Several times a day a 13.7 kg drone battery is dropped into a metal well and pulled out again, and this part takes the rubbing at one upright corner of its anodised aluminium housing. The housing is 215 mm high; its corner post shows two outer faces 10 mm wide, the well's walls stand 2 mm off them, and the nearest cooling fins begin 30 and 37 mm from the post's outer corner. On the side with the 37 mm, a gusset of the battery's base, 18 mm high, begins 18.7 mm from that corner. Side loads reach 70 N, rain and fertilizer dust get in, and 8,000 are needed a year.

The wear should fall on something cheap and softer than the anodised housing and the well. Stock PVC angle is enough: it needs no mould, resists fertilizer and is only sawn to the housing's 215 mm.

A thickness of 1.5 mm leaves 0.5 mm to the well's wall, so the pack slides freely but is still guided. The legs are 20 mm wide. They cover the post's 10 mm faces, run 8.5 mm past them and stop well short of the fins. At the foot one leg ends 18.5 mm from the post's corner, only 0.2 mm short of the base's gusset, so an angle with legs over 20.2 mm is trimmed there.

The strip is glued to both faces of the post, on 2 x 10 x 215 = 4,300 mm². At 70 N the bond carries next to nothing, and a worn strip can be peeled off and replaced.

The part in build123d (millimetres):

```python
"""Corner guard."""

from build123d import *

CASE_Z = (376, 591)
GUARD = (20, 1.5)


def outline(points):
    """A face through the points; a third number rounds that corner."""
    wire = Wire.make_polygon([p[:2] for p in points])
    face = Face(wire)
    for p in points:
        if len(p) > 2 and p[2]:
            face = face.fillet_2d(p[2], [face.vertices().sort_by_distance(p[:2])[0]])
    return face if face.normal_at().Z > 0 else -face


def rise(face, z0, z1, draft=0, mode=Mode.ADD):
    """Extrudes a face from z0 to z1; it narrows by the draft on its way."""
    start = Pos(0, 0, z0) * (face if z1 > z0 else -face)
    return extrude(start, amount=abs(z1 - z0), taper=draft, mode=mode)


leg, t = GUARD
with BuildPart() as p:
    rise(outline([(0, 0), (leg, 0), (leg, t), (t, t), (t, leg), (0, leg)]), 0, CASE_Z[1] - CASE_Z[0])

result = p.part
```
